- Closes the opening round a joystick's lever against a water hose, and seals the joint to the panel.
- Datum: top face of the housing's flange, on the lever's axis. The lever tilts 20° on two axes about a point 12 mm below.
- Flange: 75.5 mm square, corners of 5.5 mm radius, 3.5 thick. A 65 mm round platform rises 3 mm from it.
- Panel above: 70 mm hole, four M6 screws on a 61 mm square, which clamp this part.
- Shaft: 11.97 mm, free from z = 39 to 48.
- Inside, a return spring with a 21 mm stop reaches z = 38.5.
- The grip's hand rest hangs down to z = 40; its hollow is 45 mm across.
- At full tilt this part may add 7 N, measured at z = 55.5.
- 0 to 45 °C, four million strokes, 4,000 a year.

Tilting must cost little force, so the wall is only 1.2 mm and lies in five rounded folds. They step in from 68.4 mm across, which passes the panel's hole, to 45 mm under the hand rest. I choose chloroprene rubber of 50 Shore A, which stands weather and grease. The folds should then add between 5 and 6 N, to be measured on samples.

The lower end is a square skirt that wraps the flange. It is 0.7 mm smaller inside than the flange, so it grips before the panel is on. Its 2 mm top lies between flange and panel, and the screws that hold the joystick also squeeze the seal; they pass through 6.2 mm holes.

At the top, a 3.5 mm long neck is moulded 0.7 mm smaller than the shaft and holds by its own stretch.

Two mould halves close round a core, and the cured rubber is stretched off it, which the thin folds allow.

The model, in CadQuery:

```python
"""Gaiter. Heights are from the point that the lever tilts about, so the brief's z = 0 lies at 12 here."""

import cadquery as cq

SHAFT_D = 11.97
MOUNT_PITCH = 61
FLANGE = 75.5
FLANGE_R = 5.5
FLANGE_TOP = 12
SKIRT, SKIRT_R, SKIRT_H = 79, 7, 7
SKIRT_T, GAITER_WALL, STRETCH = 2, 1.2, 0.35
GAITER_R, GAITER_NECK = 34.2, (55, 58.5)
FOLDS = [(34.2, 19, 33.2, 22.8, 28), (33, 25, 32, 28.5, 25), (30.8, 32.7, 29.6, 36.2, 21.5), (27.6, 40.8, 26.2, 44.2, 16.5), (22.5, 48.5, 21, 52, 0)]  # crest from r, z to r, z; root above it
MOUNTS = [(x * MOUNT_PITCH / 2, y * MOUNT_PITCH / 2) for x in (-1, 1) for y in (-1, 1)]


def bellows(inset):
    """The outline of the gaiter's folds, so far under its outside."""
    points = [(GAITER_R - inset, FLANGE_TOP)]
    for (r0, z0, r1, z1, root), above in zip(FOLDS, FOLDS[1:] + [None]):
        points += [(r0 - inset, z0 + inset * (r0 < GAITER_R)), (r1 - inset, z1 - inset)]
        if above:
            middle = (z1 + above[1]) / 2
            points += [(root - inset, middle - 0.6 - inset), (root - inset, middle + 0.6 + inset)]
    neck = SHAFT_D / 2 - STRETCH + 1.5 * (1 - inset / GAITER_WALL)
    points += [(neck, GAITER_NECK[0] - inset), (neck, GAITER_NECK[1])]
    outline = (
        cq.Sketch()
        .polygon([(0, FLANGE_TOP), *points, (0, GAITER_NECK[1]), (0, FLANGE_TOP)])
        .vertices("not(<Y or >Y)")
        .fillet(0.5)
    )
    return cq.Workplane("XZ").placeSketch(outline).revolve(360, (0, 0, 0), (0, 1, 0))


skirt = (
    cq.Workplane("XY", origin=(0, 0, FLANGE_TOP + SKIRT_T - SKIRT_H))
    .box(SKIRT, SKIRT, SKIRT_H, centered=(True, True, False))
    .edges("|Z")
    .fillet(SKIRT_R)
    .faces(">Z")
    .edges()
    .fillet(0.8)
)
flange = (
    cq.Workplane("XY", origin=(0, 0, FLANGE_TOP - SKIRT_H))
    .box(FLANGE - 2 * STRETCH, FLANGE - 2 * STRETCH, SKIRT_H, centered=(True, True, False))
    .edges("|Z")
    .fillet(FLANGE_R - STRETCH)
)
mounts = (
    cq.Workplane("XY", origin=(0, 0, FLANGE_TOP))
    .pushPoints(MOUNTS)
    .circle(3.1)
    .extrude(SKIRT_T)
)

result = skirt.cut(flange).union(bellows(0)).cut(bellows(GAITER_WALL)).cut(mounts)
```
